The fixed body of a hollow robot joint motor, 500 a year, passes 15 N m and 40 W to its host. Depths run from the host's face, angles anticlockwise, seen from the host, from one of its six M6 screws on Ø90; a 6.3 thick cover has 8.2 x 10.2 windows there and M2 screws on Ø102.5, and a Ø98 board lies with its underside at 7.6, on M2 screws at radius 45 and 49, 131, 229 and 289°, its parts hanging 6.3 lower. Bearings 55 x 72 x 9 start at 14.05 (retained by six M2 on Ø76, from 30°) and 31.05 (behind a 2.7 spring); a core of bore 76, its round key at 227°, spans 23 to 43.2, Ø4.1 bushes pass at radius 45.3 and 215, 267 and 319°, a 7 x 3.3 plug at 44.2 and 166°, and a drum of bore 106.8 turns beyond 15.

Heat must leave through this body, so it is 6061 aluminium, turned from both ends and then milled. Both bearing seats and the core's seat are cut in one chucking, which keeps them concentric.

The first bearing seat is 71.96, a press fit. The second is 72.01, so its ring can slide under the spring, and a Ø69 shoulder parts them. The floor lies at 14.3, so the first bearing stands 0.25 proud for its retainer to clamp.

The sleeve is Ø75.9 and leaves 0.05 a side for the core's bond. Its wall is 1.95, or 1.3 at the groove for the key.

Six bosses of 8 x 10 rise through the cover's windows and leave 1 mm of wall beside each M6 thread, 10 deep. A 2 mm web carries the bushes and the plug's window. Concave corners of R2.6 let a 5 mm cutter clear the rooms. Below the flange, a Ø105.8 step reaches into the drum with a 0.5 gap, as a labyrinth against dust.

The model, in build123d:

```python
"""Base. Its z = 0 is the seam with the cover, 6.3 below the host's face, and z rises toward the host: depth = 6.3 - z."""

from math import cos, hypot, radians, sin
from build123d import *

OUTER_D = 109
COVER_T = 6.3
FLANGE_T = 8.2
EDGE, LEAD_IN, SEAM_EDGE = 0.5, 0.3, 0.15
BOSSES, BOSS_PCD = 6, 90
BOSS_W = 8
BOSS_L = 10
BOSS_R = 2
MOUNT_THREAD, MOUNT_DRILL, MOUNT_SINK = 6, 5, 6.5
MOUNT_DEPTH, MOUNT_DRILL_DEPTH = 10, 12
COVER_SCREW_PCD = 102.5
M2 = 2
M2_DRILL = 1.6
M2_DEPTH, M2_DRILL_DEPTH = 5, 6
ROOM_D = 98.6
BEARING_W = 9
FLOOR_Z, WEB_T = -8, 2
NIP = 0.25  # the locating ring stands proud of the floor, so the retainer clamps the narrowest one too (9 - 0.15)
RETAINER_Z = FLOOR_Z + NIP
SPACER_L = 8
LOCATING_Z = RETAINER_Z - BEARING_W
FLOATING_Z = LOCATING_Z - SPACER_L - BEARING_W
SHOULDER_D = 69
LOCATING_SEAT_D = 71.96
FLOATING_SEAT_D = 72.01
SPRING_ROOM = 2.7
SPRING_Z = FLOATING_Z + BEARING_W
RETAINER_PCD = 76
RETAINER_SCREWS, RETAINER_ANGLE = 6, 30
FIRST_TOOTH = 227
CORE_ID = 76
STACK_TOP_Z = -16.7
KEYWAY_D = 10
KEYWAY_DEPTH = 0.7
LABYRINTH_D, COLLAR_D, SLEEVE_D, SLEEVE_END_Z = 105.8, 79.4, 75.9, -37.2
LEDGE_D, POCKET_R, LAND_D, LEAD_HOLE_D = 95.6, 2.6, 6, 4
WINDOW_AT, WINDOW_W, WINDOW_L = 44.2, 5.2, 9.2  # the thermistors' plug passes through it
BOARD_T = 1.6
BOARD_Z = 0.3  # its top stands above the base's rim, so that a cable's XT30, 5.2 thick, passes over the rim
LEDGE_Z = BOARD_Z - BOARD_T
BOARD_SCREW_AT, BOARD_SCREW_ANGLES = 45, (49, 131, 229, 289)
BRIDGE_ANGLES = (215, 267, 319)
LEAD_AT = 45.3
NTC_SOCKET_ANGLE = 166


def polar(radius, angle):
    return radius * cos(radians(angle)), radius * sin(radians(angle))


def station(radius, angle, z=0):
    """A place on a circle about the axis, with its x pointing outward."""
    return Location((*polar(radius, angle), z), (0, 0, angle))


def half_section(corners):
    """The section of a turned piece from its corners: (diameter, z) or (diameter, z, chamfer)."""
    with BuildSketch(Plane.XZ) as section:
        with BuildLine():
            Polyline([(d / 2, z) for d, z, *_ in corners], close=True)
        make_face()
        for d, z, size in (c for c in corners if len(c) == 3):
            chamfer(section.vertices().sort_by_distance((d / 2, z, 0))[0], size)
    return section.sketch


def board_room(play=0):
    """The round room in the base between its bosses; with play, the board's outline."""
    with BuildSketch() as room:
        Circle(ROOM_D / 2 - play)
        with PolarLocations((BOSS_PCD + BOSS_W) / 2, BOSSES):
            RectangleRounded(2 * BOSS_W + 2 * play, BOSS_L + 2 * play, BOSS_R + play, mode=Mode.SUBTRACT)
        fillet([v for v in room.vertices() if hypot(v.X, v.Y) > LEDGE_D / 2], POCKET_R - play)
    return room.sketch


def deep_room():
    """The room under the board, inside its ledge and the lands for its screws."""
    with BuildSketch() as room:
        Circle(LEDGE_D / 2)
        with PolarLocations((BOSS_PCD + BOSS_W) / 2, BOSSES):
            RectangleRounded(2 * BOSS_W, BOSS_L, BOSS_R, mode=Mode.SUBTRACT)
        for angle in BOARD_SCREW_ANGLES:  # each land runs on to the boss beside it
            boss = round(angle * BOSSES / 360) * 360 / BOSSES
            with Locations(station(BOARD_SCREW_AT + LAND_D / 2, angle) * Pos(0, LAND_D / 2 * (1 if boss > angle else -1))):
                RectangleRounded(2 * LAND_D, 2 * LAND_D, BOSS_R, mode=Mode.SUBTRACT)
        offset(amount=-POCKET_R)
        offset(amount=POCKET_R)
    return room.sketch


def web_window():
    with BuildSketch() as window, Locations(station(WINDOW_AT, NTC_SOCKET_ANGLE)):
        SlotOverall(WINDOW_L, WINDOW_W, rotation=90)
    return window.sketch


def tapped_hole(thread, drill, depth, drill_depth):
    """A blind thread, downward from z = 0."""
    with BuildPart() as hole:
        with BuildSketch():
            Circle(thread / 2)
        extrude(amount=-depth)
        with BuildSketch():
            Circle(drill / 2)
        extrude(amount=-drill_depth)
    return hole.part


web_z, spring_seat_z = FLOOR_Z - WEB_T, SPRING_Z + SPRING_ROOM
section = half_section([
    (LOCATING_SEAT_D + 2 * LEAD_IN, 0), (OUTER_D, 0, SEAM_EDGE), (OUTER_D, -FLANGE_T, SEAM_EDGE), (LABYRINTH_D, -FLANGE_T),
    (LABYRINTH_D, web_z, LEAD_IN), (COLLAR_D, web_z), (COLLAR_D, STACK_TOP_Z), (SLEEVE_D, STACK_TOP_Z),
    (SLEEVE_D, SLEEVE_END_Z, EDGE), (FLOATING_SEAT_D, SLEEVE_END_Z, EDGE), (FLOATING_SEAT_D, spring_seat_z),
    (SHOULDER_D, spring_seat_z), (SHOULDER_D, LOCATING_Z), (LOCATING_SEAT_D, LOCATING_Z), (LOCATING_SEAT_D, FLOOR_Z - LEAD_IN),
    (LOCATING_SEAT_D + 2 * LEAD_IN, FLOOR_Z)])
upper, lower, window = board_room(), deep_room(), web_window()
m6 = tapped_hole(MOUNT_THREAD, MOUNT_DRILL, MOUNT_DEPTH, MOUNT_DRILL_DEPTH)
m2 = tapped_hole(M2, M2_DRILL, M2_DEPTH, M2_DRILL_DEPTH)
with BuildPart() as base:
    revolve(section, Axis.Z)
    extrude(lower, FLOOR_Z, dir=(0, 0, 1), mode=Mode.SUBTRACT)
    extrude(upper, LEDGE_Z, mode=Mode.SUBTRACT)
    extrude(window, web_z, dir=(0, 0, 1), mode=Mode.SUBTRACT)
    chamfer(base.edges(Select.LAST).filter_by(Plane.XY), LEAD_IN)
    with BuildSketch(), PolarLocations(BOSS_PCD / 2, BOSSES):
        RectangleRounded(BOSS_W, BOSS_L, BOSS_R)
    extrude(amount=COVER_T)
    chamfer(base.edges().group_by(Axis.Z)[-1], SEAM_EDGE)
    with Locations((0, 0, COVER_T)), PolarLocations(BOSS_PCD / 2, BOSSES):
        add(m6, mode=Mode.SUBTRACT)
        CounterSinkHole(MOUNT_THREAD / 2, MOUNT_SINK / 2, MOUNT_DEPTH, 90)
    with PolarLocations(COVER_SCREW_PCD / 2, BOSSES):
        add(m2, mode=Mode.SUBTRACT)
    with Locations([station(BOARD_SCREW_AT, a, LEDGE_Z) for a in BOARD_SCREW_ANGLES]):
        add(m2, mode=Mode.SUBTRACT)
    with Locations((0, 0, FLOOR_Z)), PolarLocations(RETAINER_PCD / 2, RETAINER_SCREWS, RETAINER_ANGLE):
        add(m2, mode=Mode.SUBTRACT)
    with Locations([station(LEAD_AT, a, FLOOR_Z) for a in BRIDGE_ANGLES]):  # seats of the lead bushes
        Hole(LEAD_HOLE_D / 2, WEB_T)
    with BuildSketch(Plane.XY.offset(STACK_TOP_Z)), Locations(polar((CORE_ID + KEYWAY_D) / 2 - KEYWAY_DEPTH, FIRST_TOOTH)):
        Circle(KEYWAY_D / 2)
    extrude(amount=SLEEVE_END_Z - STACK_TOP_Z, mode=Mode.SUBTRACT)

result = base.part
```
